A robot gripper feels for plates with a light strip that hangs under the arm and is pushed up on contact. This pin links the strip to a switch inside the arm and ends the strip's travel.

Heights are from the strip's top face at rest.
- Strip: 1.2 mm sheet with a 2.9 mm hole; an M2.5 × 5 screw comes from below.
- Arm: solid underside at 11.7 with a 4.3 mm hole, covered by 1 mm sheet with a 7.5 mm hole. The strip must stop against the solid underside after rising 3 mm.
- Switch: worked by an M4 nut, 4 mm thick, whose underside sits at 36 and is set on assembly. The switch's case lies under the nut, with its top at 35.4.

Another pin in ball bushes does the guiding. If the arm is driven onto something, up to 75 N passes through. Splashes are likely. 400 a year.

A shoulder does the stopping. The body is 6 mm thick up to 8.7 mm, passes the cover's 7.5 mm hole and meets the arm's underside after 3 mm. The ring outside the 4.3 mm hole measures 13.8 mm², so 75 N gives 5.5 MPa.

Above it a 4 mm stem runs through the arm with 0.15 mm of play all round, since the other pin guides. It ends at 40, level with the nut's top. The last 8 mm are threaded M4, 4 mm further down than the nut reaches. It can be set only 0.6 mm lower, though, before it meets the switch's case.

At the foot a flange 13 mm across and 0.8 thick spreads the load on the thin strip and keeps the pin square to it. The M2.5 thread is 5.2 mm deep for the screw from below. All of this is round, so it is turned from 303 stainless bar, which needs no coating against splashes.

The model, in CadQuery:

```python
"""Sensing pin. Its top is threaded for the nut that works the switch."""

import cadquery as cq

SWITCH_FREE = 8.9
SWITCH_Z = 16.4
SWITCH_NUT, SWITCH_PRESSED = (16, 4), 1  # the strip's weight holds the button down by this nut, which is set to let go after 0.6 of lift
STRIP_T = 1.2
STRIP_Z = -12.3
TOUCH = 3
SENSE_D = 6
SENSE_STEM = 4
SENSE_FLANGE = 13
SWITCH_NUT_Z = SWITCH_Z + SWITCH_FREE - SWITCH_PRESSED
STRIP_TOP = STRIP_Z + STRIP_T / 2
PITCH = {2: 0.4, 2.5: 0.45, 3: 0.5, 4: 0.7, 6: 1}


def tap(body, m, depth):
    """A blind thread, with its tap drill two pitches deeper."""
    return body.faces("<Z").workplane().cboreHole(m - PITCH[m], m, depth, depth + 2 * PITCH[m])


SENSE_SHOULDER, SENSE_L, PIN_TAP = -TOUCH - STRIP_TOP, SWITCH_NUT_Z + SWITCH_NUT[1] - STRIP_TOP, 5.2
PIN_CHAMFER = 0.4


def sensing_pin_profile():
    r, stem, flange = SENSE_D / 2, SENSE_STEM / 2, SENSE_FLANGE / 2
    return [(flange, 0), (flange, 0.8), (r, 0.8), (r, SENSE_SHOULDER), (stem, SENSE_SHOULDER), (stem, SENSE_L - PIN_CHAMFER), (stem - PIN_CHAMFER, SENSE_L)]


pin = (
    cq.Workplane("XZ")
    .polyline([(0, 0), *sensing_pin_profile(), (0, SENSE_L)])
    .close()
    .revolve(360, (0, 0, 0), (0, 1, 0))
)
pin = tap(pin, 2.5, PIN_TAP)

result = pin
```
